- The upper wall of a hollow beam, 5,210 mm long and 220 mm wide, that carries a travelling carriage.
- Below it stand two 8 mm webs, their outer faces flush with its long edges.
- Datum: the plate's centre. Rail seats lie on it in two rows, 90 mm to each side, with M8 threads every 80 mm, 65 in a row.
- A row of rack seats has its threads 36 mm to one side: 40 M6 at 125 mm pitch, and two 6 mm dowel holes in each of five 1,000 mm lengths, 32 mm from its ends. The racks start 10 mm from one end of the plate, and the first M6 is 62.5 mm further on.
- All these holes are made through the seats after welding, and their tools need room to run out.
- Load: a guide block presses or pulls with 16 kN over 152 mm of a rail row, and with half as much again for a moment in an end stop.
- 40 a year.

A rail row lies 12 mm inside its web. Taken as a bare ledge, the plate sees 16 kN x 12 mm over 152 mm of length. At 10 mm thick that is 76 MPa; at 8 mm it would be 118. An end stop raises the 76 to 114 MPa for a moment. The seats on top stiffen it further, so 10 mm S235 is enough.

Drills and taps come through the seats from above. Under each of the 180 holes the plate has its own 10 mm hole, so an M8 tap runs out freely with 1 mm to spare all round. These holes end 7 mm short of the webs.

The laser cuts outline and holes in one setting from a single sheet, so no cross seam lies under a rail. The plate is welded onto the webs and painted with the beam.

The part in CadQuery (millimetres):

```python
"""Beam top. Under each screw and rack dowel is a larger hole, where drill and tap run out."""

import math
import cadquery as cq

BEAM_W = 220
BEAM_L = 5210
BEAM_Y = -140
BEAM_MID = BEAM_Y + BEAM_L / 2
CHORD_T = 10

ROLLER_35_PITCH = 80
PINION_TEETH, FEED_A_TURN = 30, 200
TOOTH_PITCH = FEED_A_TURN / PINION_TEETH
PINION_R = PINION_TEETH * TOOTH_PITCH / math.tau
RACK_L = 1000
RACK_PITCH = 125
RACK_HOLE_Y = -14
RACK_DOWEL_END = 32
MAIN_RAIL_L, END_RAIL_L = 4000, 1200  # butted at opposite ends of the beam; with the end length off, the blocks slide on and off
TRAVEL_RAIL_X, TRAVEL_RAIL_L = 90, MAIN_RAIL_L + END_RAIL_L
TRAVEL_RACKS, TRAVEL_RACK_Y = 5, -130
TRAVEL_PINION = (-10, -145)


def spaced(count, pitch, middle=0):
    return [middle + (k - (count - 1) / 2) * pitch for k in range(count)]


def rail_stations(pitch, length, middle=0):
    return spaced(int((length - 20) // pitch) + 1, pitch, middle)


def rack_stations(length):
    return spaced(length // RACK_PITCH, RACK_PITCH, length / 2)


def rack_dowels(length):
    """Two dowels in each length of rack."""
    starts = range(0, length, RACK_L)
    return [x for start in starts for x in (start + RACK_DOWEL_END, min(start + RACK_L, length) - RACK_DOWEL_END)]


racks = TRAVEL_RACKS * RACK_L
rail_holes = [(x, y) for x in rail_stations(ROLLER_35_PITCH, TRAVEL_RAIL_L) for y in spaced(2, 2 * TRAVEL_RAIL_X)]
rack_holes = [(TRAVEL_RACK_Y + x - BEAM_MID, RACK_HOLE_Y - TRAVEL_PINION[0] - PINION_R)
              for x in rack_stations(racks) + rack_dowels(racks)]

chord = (
    cq.Workplane("XY")
    .rect(BEAM_L, BEAM_W)
    .pushPoints(rail_holes + rack_holes)
    .circle(CHORD_T / 2)
    .extrude(CHORD_T)
)

result = chord
```
